- Holds 10 L of pesticide on a spray drone and must drain fully in flight.
- Datum: the frame's top face on the centreline; y rearward, z up.
- The frame is 42 mm thick, with a well through it: x ±83, y −184 to 16, corners R20. A battery tray hangs behind the well from y 22.
- Four feet, 26 mm across and 8 mm high, at x ±106, y −175 and 110, each with a 17 mm spigot that enters the tank.
- The outlet fitting, 40 mm across with a 29 mm spigot, goes on the lowest point at y −90.
- A screw cap with a 100 x 5 buttress thread closes the filler at y 132; a strainer basket, 79 mm across under an 84 mm rim, hangs in it.
- Landings at 3 g.
- 500 a year, with a low tooling budget.

To drain fully, the tank needs a low point, and the well offers one. The body spreads over the frame, 649 mm long and 278 mm wide, and a sump drops through the well with 3 mm clear on every side. It narrows to a flat of 48 x 48 mm, just large enough for the outlet fitting, 143 mm below the frame's top. I estimate 12.5 L to the brim. The floor round the sump is nearly level, so what stays behind has to be tested.

Rotational moulding in HDPE makes such a hollow shape in one piece from a cheap mould, which suits 500 a year. The wall is 3 mm. The sides are widest about 25.5 mm above the frame; the mould parts there, so both halves release.

Rotational moulding scatters in size. The neck is therefore 98.2 mm across, 1.8 mm under the cap's thread. It is moulded shut, with a split ring in the mould for its thread, and an 80 mm hole cut afterwards leaves a flat land for the cap's gasket and the basket. The outlet's 30 mm hole and the feet's 18 mm holes are cut in the same jig. Two round-ended scoops leave a spine along the top.

The part in build123d (millimetres):

```python
"""Tank. The frame's top face, the brief's datum, lies at z = 333 here; x and y are the brief's."""

import functools
import math
from bisect import bisect
from build123d import *

TANK = [(-333, 34, 350, 360, 362, 2.6, 0), (-331, 49, 347.5, 362, 366, 2.6, 0), (-326, 65, 346.3, 363.5, 373, 2.6, 0), (-318, 77, 346, 364, 382, 2.6, 0),
        (-295, 95, 344, 364, 403, 2.5, 1), (-262, 112, 342, 363, 424, 2.3, 2), (-228, 125, 341, 362, 437, 2.1, 3), (-195, 133, 341, 362, 444, 1.95, 4),
        (-150, 138, 341, 362, 447.5, 1.85, 6), (-70, 139, 341, 362, 447, 1.8, 8), (10, 139, 341, 362, 441, 1.85, 8), (75, 138, 341, 362, 433.5, 1.95, 7),
        (135, 134, 341, 362, 424.5, 2.1, 6), (195, 122, 341, 361, 412, 2.25, 5), (250, 103, 341, 360, 398, 2.45, 3), (288, 82, 341, 360, 385, 2.5, 1),
        (306, 65, 341.3, 359.5, 374, 2.5, 0), (314, 48, 343, 358.5, 365, 2.5, 0), (316, 32, 346, 358, 360, 2.5, 0)]
TANK_DOME = (0.12, 0.35, 0.58, 0.78, 0.93, 1)  # the corners that a section's top is rounded from, as shares of its half width
SCOOP_R, SCOOP_ENDS, SCOOP_EDGE = 64, ((83, -145, 463), (145, 110, 444)), 6  # a round-ended groove each side of the spine: the centres of its ends
TANK_WALL, TANK_PARTING_Z, TANK_UNDER_Z, TANK_EDGE = 3, 355, 341, 20  # 355 is a corner of the flank; once rounded, the flank is widest at about 358.5, where the mould parts
SUMP, SUMP_R = [(346, 91, -192, 24), (335, 80, -181, 13), (252, 78, -179, 11), (214, 62, -164, 0), (190, 24, -114, -66)], 20
FILLER_Y = 132
FILLER_D = 100
FILLER_Z = (432, 450)
FILLER_PLAY = 1.8  # off the neck, for the scatter of rotational moulding; the thread is 3 deep
FILLER_R, FILLER_HOLE = 3.5, 80  # the neck is moulded shut; what the hole saw leaves is the gasket's land
COLLAR_W = 4  # the step that the neck stands on
FEET_X = 106
FEET_Y = (-175, 110)
FOOT_HOLE = 18
OUTLET_Y = -90
OUTLET_HOLE = 30


def sin(a):
    return math.sin(math.radians(a))


def cos(a):
    return math.cos(math.radians(a))


def tan(a):
    return math.tan(math.radians(a))


def both_sides(points):
    return [(s * x, y) for x, y in points for s in (1, -1)]


SUMP_Z = SUMP[-1][0]
FEET = both_sides([(FEET_X, y) for y in FEET_Y])


def round_section(points):
    """A half section whose corners with a third figure are rounded to that radius."""
    with BuildSketch(Plane.XZ) as section:
        Polygon(*[p[:2] for p in points], align=None)
        for r, z, *radius in points:
            if radius:
                fillet(section.vertices().sort_by_distance((r, z, 0))[0], radius[0])
    return section.sketch


def between(rows, y):
    """The row at y, on curves that pass through the given rows and never overshoot them."""
    rates = [[(v - u) / (b[0] - a[0]) for u, v in zip(a, b)] for a, b in zip(rows, rows[1:])]
    slopes = [rates[0], *([2 * p * q / (p + q) if p * q > 0 else 0 for p, q in zip(a, b)] for a, b in zip(rates, rates[1:])), rates[-1]]
    k = min(max(bisect([r[0] for r in rows], y) - 1, 0), len(rows) - 2)
    h = rows[k + 1][0] - rows[k][0]
    t = (y - rows[k][0]) / h
    return [(1 + 2 * t) * (1 - t) ** 2 * a + t * (1 - t) ** 2 * h * p + t * t * (3 - 2 * t) * b + t * t * (t - 1) * h * q
            for a, b, p, q in zip(rows[k], rows[k + 1], slopes[k], slopes[k + 1])]


def dome(y, x):
    """The height of the tank's top, before its corners are rounded."""
    _, half, _, rim, crown, full, _ = between(TANK, y)
    corners = [(half * u, rim + (crown - rim) * (1 - u ** full)) for u in TANK_DOME]
    k = min(max(bisect(corners, (x,)), 1), len(corners) - 1)
    (x0, z0), (x1, z1) = corners[k - 1:k + 1]
    return z0 + (z1 - z0) * (x - x0) / (x1 - x0)


def hull_corners(y, wall):
    """The polygon that the tank's section at y is rounded from, anticlockwise from the left of its underside; drawn in where a sloping wall takes more room."""
    near = [(y + wall * sin(a), wall * (1 - cos(a))) for a in range(-90, 91, 10)]
    half, under = min(between(TANK, at)[1] + spare for at, spare in near), max(between(TANK, at)[2] - spare for at, spare in near)
    top = [(half * u, min(dome(at, half * u) + spare for at, spare in near)) for u in TANK_DOME[::-1]]
    tuck = between(TANK, y)[-1]
    left = [(half - tuck - TANK_EDGE, under), (half - tuck, under), (half, TANK_PARTING_Z), *top]
    return [Vector(x, y, z) for x, z in (*left, *[(-x, z) for x, z in left[::-1]])]


def hull_section(y, wall):
    outer, corners = hull_corners(y, wall), []
    for k, corner in enumerate(outer):
        a, b = (Vector(leg.Z, 0, -leg.X).normalized() for leg in (corner - outer[k - 1], outer[(k + 1) % len(outer)] - corner))
        corners.append(corner - (a + b) * wall / (1 + a.dot(b)))
    points = [(corners[-1] + corners[0]) / 2]
    for before, corner, after in zip([corners[-1], *corners], corners, [*corners[1:], corners[0]]):
        points += [(before + corner * 6 + after) / 8, (corner + after) / 2]
    points = points[2:-2]  # the underside between them is flat
    way = Vector(TANK_EDGE / 2, 0, 0)
    shell = Edge.make_spline(points, [way, way], parameters=list(range(len(points))), scale=False)
    return Wire([shell, Edge.make_line(points[-1], points[0])])


def hull(wall, count=30):
    y0, y1, ends = TANK[0][0] + wall, TANK[-1][0] - wall, [0, 0.6, 1.6, 3.2, 6, 10, 16, 24]  # closer together at nose and tail
    middle = [y0 + 36 + (y1 - y0 - 72) * k / count for k in range(count + 1)]
    return Solid.make_loft([hull_section(y, wall) for y in (*[y0 + e for e in ends], *middle, *[y1 - e for e in ends[::-1]])])


def sump(wall):
    with BuildPart() as part:
        for k, (z, *sides) in enumerate(SUMP):
            above, below = SUMP[max(k - 1, 0)], SUMP[min(k + 1, len(SUMP) - 1)]
            leans = [math.atan2(a[1] - b[1], a[0] - b[0]) if a != b else math.pi / 2 * bool(k) for a, b in ((above, SUMP[k]), (SUMP[k], below))]
            mean, mitre = sum(leans) / 2, wall / math.cos((leans[1] - leans[0]) / 2)
            inset = mitre * math.cos(mean)
            with BuildSketch(Plane.XY.offset(z + mitre * math.sin(mean))):
                with Locations((0, (sides[1] + sides[2]) / 2)):
                    RectangleRounded(2 * (sides[0] - inset), sides[2] - sides[1] - 2 * inset, SUMP_R - inset)
        loft(ruled=True)
    return part.part


def scoop(side, wall):
    front, rear = (Vector(side * x, y, z) for x, y, z in SCOOP_ENDS)
    r, length = SCOOP_R + wall, (rear - front).length
    with BuildPart() as groove:
        with BuildSketch(Plane((front + rear) / 2, x_dir=rear - front, z_dir=(rear - front).cross(Vector(0, 0, 1)))):
            SlotCenterToCenter(length, 2 * r)
            split(bisect_by=Plane.XZ, keep=Keep.BOTTOM)
        revolve(axis=Axis(front, rear - front))
    return groove.part


@functools.cache
def tank_body(wall):
    """The tank's outside (wall 0), or the room in it."""
    r, top, low = (FILLER_D - FILLER_PLAY) / 2 - wall, FILLER_Z[1] - wall, FILLER_Z[0] - 40
    step = FILLER_Z[0] - wall * tan(22.5)
    neck = [(0, low), (r + COLLAR_W, low), (r + COLLAR_W, step - COLLAR_W, FILLER_R - wall), (r, step, 2 + wall), (r, top, FILLER_R - wall), (0, top)]
    with BuildPart() as body:
        add(hull(wall))
        add([scoop(side, wall) for side in (1, -1)], mode=Mode.SUBTRACT)
        fillet(body.edges(Select.NEW), SCOOP_EDGE - wall)
        add(sump(wall))
        revolve(Pos(0, FILLER_Y) * round_section(neck), Axis((0, FILLER_Y, 0), (0, 0, 1)))
    return body.part


with BuildPart() as tank:
    add(tank_body(0))
    add(tank_body(TANK_WALL), mode=Mode.SUBTRACT)
    for at, d in (((0, OUTLET_Y, SUMP_Z), OUTLET_HOLE), ((0, FILLER_Y, FILLER_Z[1]), FILLER_HOLE), *[((x, y, TANK_UNDER_Z), FOOT_HOLE) for x, y in FEET]):
        with Locations(at):
            Cylinder(d / 2, 3 * TANK_WALL, mode=Mode.SUBTRACT)

result = tank.part
```
